We need the clear layer between a printed control overlay and the 3 mm plastic panel below it. It closes the overlay's three display windows and four lamp holes against splashes and ethanol wipes.

Datum: middle of the panel's back edge, x right, y to the back, in mm. The overlay is 215 wide at y −4, closes in 2° a side, and ends in a nose bowed to a 305 radius at y −108 with 55 corners. Its two back corners are rounded to 1. The layer must back it right to its edge.

A rocker switch body, 11.3 × 29.7, passes through at (−3.5, −63) under a 14 × 35 bezel. Its snaps grip 3.5 in all: panel, this layer and the 0.3 overlay. Six keys at y −74 (x −75.5, −57, −38.5, 25, 43.5, 62) work through 16 mm panel holes, where the overlay must bend freely. Yearly need: 1,000.

The layer has to be clear over displays and lamps and absent over the keys. Polyester film bears ethanol, and die-cutting from self-adhesive sheet gives the outline and all openings in one stroke.

The switch's grip settles the thickness: 3.5 − 3 − 0.3 = 0.2 mm. The outline follows the overlay, so no step shows at the edge.

Displays and lamps get no openings, which is what seals them. Each group of three keys gets one slot, 53 × 16 mm. Separate 16 mm holes at 18.5 mm pitch would leave webs of only 2.5 mm, awkward to cut and lay. The switch opening is 11.6 × 32 mm, so the bezel covers its edge by 1.2 mm at the sides and 1.5 mm at the ends.

The part in CadQuery (millimetres):

```python
"""Window film. Laminated under the overlay, it closes the windows of displays and lamps, as the overlay closes its key slots."""

import math
import cadquery as cq

SIDE_TAPER, CORNER_R, NOSE_R = 2, 58, 320
OVERLAY_BACK = -4
OVERLAY_FRONT = -108
OVERLAY_W = 215
FILM_T = 0.2  # the overlay's clear layer, which closes its windows
KEY_PITCH = 18.5
KEY_HOLE = 16
KEYS = [(x + k * KEY_PITCH, -74) for x in (-75.5, 25) for k in range(3)]
CUTTER_R = 1.1
ROCKER_AT = (-3.5, -63)
ROCKER_HOLE = (11.6, 30)
ROCKER_SLOT = (ROCKER_HOLE[0], ROCKER_HOLE[1] + 2)  # in the overlay, under the bezel


def tan(degrees):
    return math.tan(math.radians(degrees))


def nosed(width, back, front, corner_r, nose_r):
    """The film's outline: sides that close in a little, round corners and a bowed nose."""
    side = width / 2 - (back - front) * tan(SIDE_TAPER)
    bow = nose_r - math.sqrt(nose_r**2 - side**2)
    side += bow * tan(SIDE_TAPER)
    return (
        cq.Sketch()
        .segment((side, front + bow), (width / 2, back))
        .segment((width / 2, back), (-width / 2, back))
        .segment((-width / 2, back), (-side, front + bow))
        .arc((-side, front + bow), (0, front), (side, front + bow))
        .assemble()
        .vertices("<Y")
        .fillet(corner_r)
        .reset()
    )


def panel_outline():
    return (
        nosed(OVERLAY_W, OVERLAY_BACK, OVERLAY_FRONT, CORNER_R - 3, NOSE_R - 15)
        .vertices(">Y")
        .fillet(1)
        .reset()
    )


rocker_slot = (
    cq.Workplane("XY")
    .center(*ROCKER_AT)
    .rect(*ROCKER_SLOT)
    .extrude(FILM_T)
    .edges("|Z")
    .fillet(CUTTER_R)
)

key_slots = (
    cq.Workplane("XY")
    .pushPoints(KEYS[1::3])
    .slot2D(2 * KEY_PITCH + KEY_HOLE, KEY_HOLE)
    .extrude(FILM_T)
)

result = (
    cq.Workplane("XY")
    .placeSketch(panel_outline())
    .extrude(FILM_T)
    .cut(rocker_slot)
    .cut(key_slots)
)
```
